The 0.8 mm plywood skin on top of a drone's centre wing would buckle as the spar bends at 3.8 g, so it gets a light core, with a 0.4 mm plywood facing bonded inside that. From the centreline, the chord falls from 520 mm by 1 mm in 7.5. A 10 mm mount plate stands at 100 mm and 3 mm ribs start at 240, 460 and 770 mm; from 48 % of the chord aft, the first three must reach the skin itself. A 4 mm cable crosses 7 mm from the centreline, beside the 6 mm middle rib that stands on it. Screws are fitted through 13 mm holes in the skin at 100 mm out, 86 and 408 mm from the trailing edge, and at 567 mm out, 210 mm from it. Rubber plugs, 14.5 mm across inside the skin, then close these holes. One per aircraft, 60 a year.

Buckling is a matter of bending stiffness, and distance between two faces buys it cheaply. With 3 mm of core, the 0.8 and 0.4 mm faces lie 3.8 mm apart between their middles, and the pair is about 90 times as stiff as the skin alone. Rigid PMI foam of 50 kg/m³ adds only some 43 g. It is cut flat by laser and bent hot over a form to the wing's curve.

It covers 12 to 94 % of the chord and runs from 11 mm out, past the cable, to 3 mm short of the last rib. Three slits, open at the back, let the mount plate and two ribs through to the skin with 3 mm on each side. Ahead of them, where the section is deepest, the foam runs on, broken only by one screw hole.

The screw holes are 20 mm, so neither key nor plug touches the foam.

The model, in CadQuery:

```python
"""Right inner upper core. Bonded inside an inner skin, which it keeps from buckling as the spar bends; it is slit from behind for the mount and two ribs."""

import math
import cadquery as cq


class Panel:
    """A lifting surface of a NACA four-digit section, with a straight trailing edge."""

    def __init__(self, chord, taper, thick, camber, skin, tail=0.3):
        self.chord = chord  # at x = 0
        self.taper = taper  # chord lost a millimetre of span
        self.thick = thick
        self.camber = camber
        self.skin = skin
        self.tail = tail  # half the gap between the skins at the trailing edge


BOND = 0.1  # glue line
SEAM = 0.5  # gap between panels that come apart
ROOT_CHORD, TIP_CHORD, TIP_X = 520, 200, 2400
WING = Panel(ROOT_CHORD, (ROOT_CHORD - TIP_CHORD) / TIP_X, 0.15, 0.02, 0.8, BOND / 2)  # NACA 2415
BOOM_X, NACELLE_W = 800, 52
CENTRE_END, OUTER_ROOT = BOOM_X - NACELLE_W / 2 - SEAM, BOOM_X + NACELLE_W / 2 + SEAM  # panel breaks
RIB_T = 3
HEAVY_RIB_T = 6
SPAR_Y = 210
JOINER_BOLT = 260
CENTRE_RIBS = (240, 460, CENTRE_END - RIB_T)
CORE_T = 3  # rigid PMI foam of 50 kg/m3
LINING_REACH = (0.35, 0.97)
LINING_SLIT = (0.69, 1)
LINING_GAP, LEAD_X = 3, 7  # beside what stands in a slot of the lining; an aileron's lead crosses the spar between middle rib and lining
MOUNT_X = 100
MOUNT_T = 10
MOUNT_BOLTS = (86, 408)


def chord(p, x):
    return p.chord - p.taper * abs(x)


def contour(p, x, s):
    """The outer surface: s runs from -1 at the trailing edge below, through 0 at the nose, to 1 above."""
    u, c = s * s, chord(p, x)
    half = 5 * p.thick * (0.2969 * abs(s) - 0.126 * u - 0.3516 * u**2 + 0.2843 * u**3 - 0.1036 * u**4)
    mean = p.camber * (u * (0.8 - u) / 0.16 if u < 0.4 else (0.2 + 0.8 * u - u * u) / 0.36)
    return c * (1 - u), c * mean + math.copysign(c * half + (p.skin + p.tail) * u, s)


def under(p, x, s, depth):
    """The point (y, z) that lies so deep under the surface, in the same section."""
    (y, z), (y0, z0), (y1, z1) = (contour(p, x, s + ds) for ds in (0, -1e-4, 1e-4))
    run = math.hypot(y1 - y0, z1 - z0)
    ny, nz = (z0 - z1) / run, (y1 - y0) / run
    sweep = sum((a - b) * n for a, b, n in zip(contour(p, abs(x) + 1, s), (y, z), (ny, nz)))
    return y + ny * depth * math.hypot(1, sweep), z + nz * depth * math.hypot(1, sweep)


def height(p, x, y):
    """The z at which the upper surface passes y."""
    low, high = 0, 1
    for _ in range(30):
        s = (low + high) / 2
        low, high = (s, high) if contour(p, x, s)[0] > y else (low, s)
    return contour(p, x, s)[1]


def on_skin(p, x, y):
    """A place on the upper skin, with z pointing out of it."""
    a, b, c = (cq.Vector(u, v, height(p, u, v)) for u, v in ((x, y), (x + 0.1, y), (x, y + 0.1)))
    return cq.Plane(origin=a, xDir=b - a, normal=(b - a).cross(c - a))


def skin_band(p, x, reach, depths):
    """The section of a sheet along the upper face, between two depths under the surface."""
    steps = [k / 20 for k in range(21)]
    outer, inner = ([under(p, x, reach[0] + (reach[1] - reach[0]) * t, depth) for t in steps] for depth in depths)
    return (
        cq.Workplane("YZ", origin=(x, 0, 0))
        .spline(outer, parameters=steps)
        .lineTo(*inner[-1])
        .spline(inner[-2::-1], parameters=steps, includeCurrent=True)
        .close()
        .val()
    )


def skin(p, x0, x1, reach, depths):
    """A sheet that follows the upper face."""
    sections = [skin_band(p, x, reach, depths) for x in (x0, x1)]
    return cq.Workplane(obj=cq.Solid.makeLoft(sections, True))


INNER_BOLT = OUTER_ROOT - JOINER_BOLT
POST_HOLE_D = 20
CORE_DEPTH = WING.skin + BOND  # under the surface
LINING_SPAN = (2 * LEAD_X - HEAVY_RIB_T / 2, CENTRE_RIBS[-1] - LINING_GAP)

inner, outer = CENTRE_RIBS[:-1]
slots = [
    (MOUNT_X - MOUNT_T / 2, MOUNT_X + MOUNT_T / 2),
    (outer, outer + RIB_T),
    (inner, inner + RIB_T),
]
holes = [(MOUNT_X, y) for y in MOUNT_BOLTS] + [(INNER_BOLT, SPAR_Y)]

lining = skin(WING, *LINING_SPAN, LINING_REACH, (CORE_DEPTH, CORE_DEPTH + CORE_T))
for x, y in holes:
    lining = lining.cut(cq.Workplane(on_skin(WING, x, y)).circle(POST_HOLE_D / 2).extrude(6, both=True))
for x0, x1 in slots:
    lining = lining.cut(
        skin(WING, x0 - LINING_GAP, x1 + LINING_GAP, LINING_SLIT, (CORE_DEPTH - 1, CORE_DEPTH + CORE_T + 1))
    )

result = lining
```
